Each toothed stack of a hybrid stepper's rotor is 10.5 mm tall and ends in one of these sheets, against which a flat ring or a shaft collar lies, so its outer face must be flat. The sheet before it has five pegs, 1.51 mm across and 0.25 high, on a 24 mm circle, each in line with a tooth; the shaft seat is 10.03 mm, with a relief 0.8 mm wide at the collar. The stator round it has a 35 mm bore, teeth at 7.2° with gaps 1.3 wide and 0.8 deep, and poles a quarter pitch apart, and the air gap is 0.1 mm. Four rotor stacks a motor make 80,000 a year.

The pegs have to disappear inside this sheet. I pierce five 1.5 mm holes right through the 0.5 mm thickness, so that each 0.25 mm peg grips with 0.01 mm of interference and ends below the outer face.

The magnetic shape follows the stator. A 7.2° pitch gives 50 teeth, and with poles a quarter pitch apart the rotor steps 1.8°. The gaps are stamped 1.3 mm wide and 0.9 deep with round floors, which leaves teeth about 0.9 mm wide, matching the stator's. The 0.1 mm air gap needs an outside of 34.8 mm, but that is the size after the built rotor is ground between centres. A sheet stamped at 34.8 mm would have no stock for this, and grinding 0.1 mm off each side would double the air gap. So the die cuts the outside to 35.0 mm, 0.1 mm over at each side, and grinding brings the tooth gaps to the stator's depth of 0.8. The other twenty sheets of the stack are ground in the same pass, so I ask their designer for the same 35.0 mm.

M400-50A is stamped in the die that makes the rest of the stack. The 10 mm bore is a press fit on the 10.03 mm seat; over the relief, the pegs alone hold the sheet.

The part in FreeCAD (millimetres):

```python
"""Rotor end lamination."""

import math
import FreeCAD as App
import Part
from FreeCAD import Vector

ROTOR_SEAT_D = 10
SHEET = 0.5
LOCK_D = 1.5
BORE_D = 35
TOOTH_GAP, TOOTH_DEPTH = 1.3, 0.8
AIR_GAP = 0.1  # between the honed bore and the rotor, which is ground on its centres; pilots and bearings take 0.06 of it at most
ROTOR_D, ROTOR_TEETH = BORE_D - 2 * AIR_GAP, 50
ROTOR_STOCK = 0.1  # at each side, ground off the built rotor to reach ROTOR_D
CUP_LOCKS, CUP_LOCK_PCD = 5, 24
TOOTH_PITCH = 360 / ROTOR_TEETH


def polar(radius, angle):
    return Vector(radius * math.cos(math.radians(angle)), radius * math.sin(math.radians(angle)), 0)


ROTOR_LOCKS = [polar(CUP_LOCK_PCD / 2, 360 * k / CUP_LOCKS) for k in range(CUP_LOCKS)]


def rotor_face():
    radius = ROTOR_D / 2 + ROTOR_STOCK
    half_gap = TOOTH_GAP / 2
    gap_angle = math.degrees(math.asin(half_gap / radius))
    floor_x = ROTOR_D / 2 - TOOTH_DEPTH + half_gap  # centre of the gap's round floor

    # one gap, on +x, and the tooth tip after it
    start, end = polar(radius, -gap_angle), polar(radius, gap_angle)
    low, high = Vector(floor_x, -half_gap, 0), Vector(floor_x, half_gap, 0)
    pitch = [
        Part.LineSegment(start, low).toShape(),
        Part.Arc(low, Vector(floor_x - half_gap, 0, 0), high).toShape(),
        Part.LineSegment(high, end).toShape(),
        Part.Arc(end, polar(radius, TOOTH_PITCH / 2), polar(radius, TOOTH_PITCH - gap_angle)).toShape(),
    ]

    edges = []
    for k in range(ROTOR_TEETH):
        angle = TOOTH_PITCH * (k + 0.5)
        edges += [e.rotated(Vector(0, 0, 0), Vector(0, 0, 1), angle) for e in pitch]
    return Part.Face(Part.Wire(edges))


sheet = rotor_face().extrude(Vector(0, 0, SHEET))

holes = [Part.makeCylinder(ROTOR_SEAT_D / 2, SHEET + 2, Vector(0, 0, -1))]
for lock in ROTOR_LOCKS:
    holes.append(Part.makeCylinder(LOCK_D / 2, SHEET + 2, lock - Vector(0, 0, 1)))

result = sheet.cut(holes)
Part.show(result)
```
